This part closes the upper end of a robot arm's steel column, 200 mm square outside with 4 mm walls and 5 mm corners, and carries the arm's cast base. Measured from the column's centre, the base has four 9 mm holes for M8 at 77.8 mm radius, at 50, 140, 230 and 320°, through 19 mm of metal, and takes two 6 mm locating dowels on the same radius at 40 and 220°. The tilting moment reaches 360 N m, and the underside can hardly be reached once the column is closed.

Nuts underneath are out of the question, so the plate itself must hold the threads. I take 15.88 mm S235: an M8 thread through it is two diameters long. The bolts stand on a 110 mm square, so 360 N m pulls 360 / (2 × 0.11) = 1.6 kN on each of two, which such a thread bears easily.

The outline is laser-cut to the column's own 200 mm square with 5 mm corners, so that the weld can be ground flush. Only the upper edge is chamfered, by 0.5 mm; the lower one disappears into the weld.

Threads and dowel holes are finished after welding, because the heat would pull them out of place. The dowel holes are 0.02 mm under size and grip their pins. There is no opening in the middle, so spills do not run into the column.

The model, in FreeCAD:

```python
"""Pedestal top."""

import FreeCAD as App
import Part
from FreeCAD import Vector
from math import cos, radians, sin

PIN_GRIP = 0.02
EDGE_BREAK = 0.5
PEDESTAL, PEDESTAL_CORNER = 200, 5
TOP_PLATE = 15.88
BOLT_R, BOLT_ANGLES, DOWEL_ANGLES, DOWEL = 77.8, (50, 140, 230, 320), (40, 220), 6
DOWN = Vector(0, 0, -1)


def polar(r, angle):
    return r * cos(radians(angle)), r * sin(radians(angle))


def axial(r, angles, z):
    return [Vector(*polar(r, a), z) for a in angles]


def holes(places, d, depth):
    return [Part.makeCylinder(d / 2, depth, p, DOWN) for p in places]


top = Part.makeBox(PEDESTAL, PEDESTAL, TOP_PLATE, Vector(-PEDESTAL / 2, -PEDESTAL / 2, 0))
corners = [e for e in top.Edges if abs(e.CenterOfMass.z - TOP_PLATE / 2) < 0.01]
top = top.makeFillet(PEDESTAL_CORNER, corners)
upper = [e for e in top.Edges if e.CenterOfMass.z > TOP_PLATE - 0.01]
top = top.makeChamfer(EDGE_BREAK, upper)  # the lower edge goes into the weld
top = top.cut(holes(axial(BOLT_R, BOLT_ANGLES, TOP_PLATE), 8, TOP_PLATE))
top = top.cut(holes(axial(BOLT_R, DOWEL_ANGLES, TOP_PLATE), DOWEL - PIN_GRIP, TOP_PLATE))

result = top
Part.show(result)
```
